Four sunlight dishes stand in a row on this beam, which pitches them together by ±15°. It hangs under a sheet floor between two rails whose inner faces are 416 mm apart. Fourteen a year.

Datum: the pivot axis at mid-span. At each end a shoulder screw, 6 mm with an M5 thread 9.5 mm long, turns in the rail; its shoulder ends 1.5 mm inside the rail's face. The floor's underside is 10 mm above the axis, and the beam must not touch it at any pitch.

The dishes stand at ±61 and ±183 mm. Each rests on a shoulder 5 mm above the axis and goes on downward as an M10 × 1 stud, 17 mm long, with a nut 5 mm high. A dish weighs about 0.16 kg.

On Earth the beam's own bending may tilt a dish by no more than 0.05°. Launch is 20 g. A steering lever will be welded under one end.

Flat bar, 20 × 10 mm, meets this almost as it comes: sawn to 413 mm, drilled with four 10.2 mm holes, and tapped M5 in both ends.

The height follows from the dishes. Their shoulders sit 5 mm above the axis, so a bar 10 mm high puts the pivot threads in its middle. The stud then has 17 − 10 = 7 mm left for its 5 mm nut. At 15° a top corner rises to 5 cos 15° + 10 sin 15° = 7.4 mm, which leaves 2.6 mm under the floor.

Beam and dishes weigh about 0.86 kg. On Earth that turns the beam's ends by some 0.03°. At 20 g the weakest section, beside an inner dish hole, sees 7.9 N m on 163 mm³, or 49 MPa.

6061 welds to the lever; drilling after the weld keeps its distortion out of the holes.

CAD program (CadQuery, mm):

```python
"""Dish beam."""

import cadquery as cq

SIDES = (-1, 1)  # the beam's two ends, along x
PITCH = {3: 0.5, 4: 0.7, 5: 0.8, 6: 1, 8: 1.25, 12: 1}


def tapped(size, thread):
    """What the drill and tap take away for a blind thread, from the origin along +x."""
    r, mouth = round(size - PITCH[size], 2) / 2, size / 2
    depth = thread + 3 * PITCH[size]
    return (
        cq.Workplane("XY")
        .polyline([(0, 0), (thread, 0), (depth + 0.6 * r, 0), (depth, r), (thread, r), (thread, mouth), (0, mouth)])
        .close()
        .revolve(360, (0, 0), (1, 0))
    )


SHOULDER_SCREW = (6, 10, 5, 9.5, 10, 4.5)
ROW_PITCH, ROWS = 122, 4
RIB_T = 8
STUB_D = 10
BEAM_W = 20
BEAM_H = 10
RAIL_X = 208
RAIL_T = RIB_T
BEAM_X = RAIL_X + RAIL_T + 0.5 - SHOULDER_SCREW[1]

beam = (
    cq.Workplane("XY")
    .box(2 * BEAM_X, BEAM_W, BEAM_H)
    .faces(">Z")
    .workplane()
    .rarray(ROW_PITCH, 1, ROWS, 1)
    .hole(STUB_D + 0.2)
)
for side in SIDES:
    thread = tapped(5, 11.5).translate((-BEAM_X, 0, 0))
    beam = beam.cut(thread.rotate((0, 0, 0), (0, 0, 1), 180 if side > 0 else 0))

result = beam
```
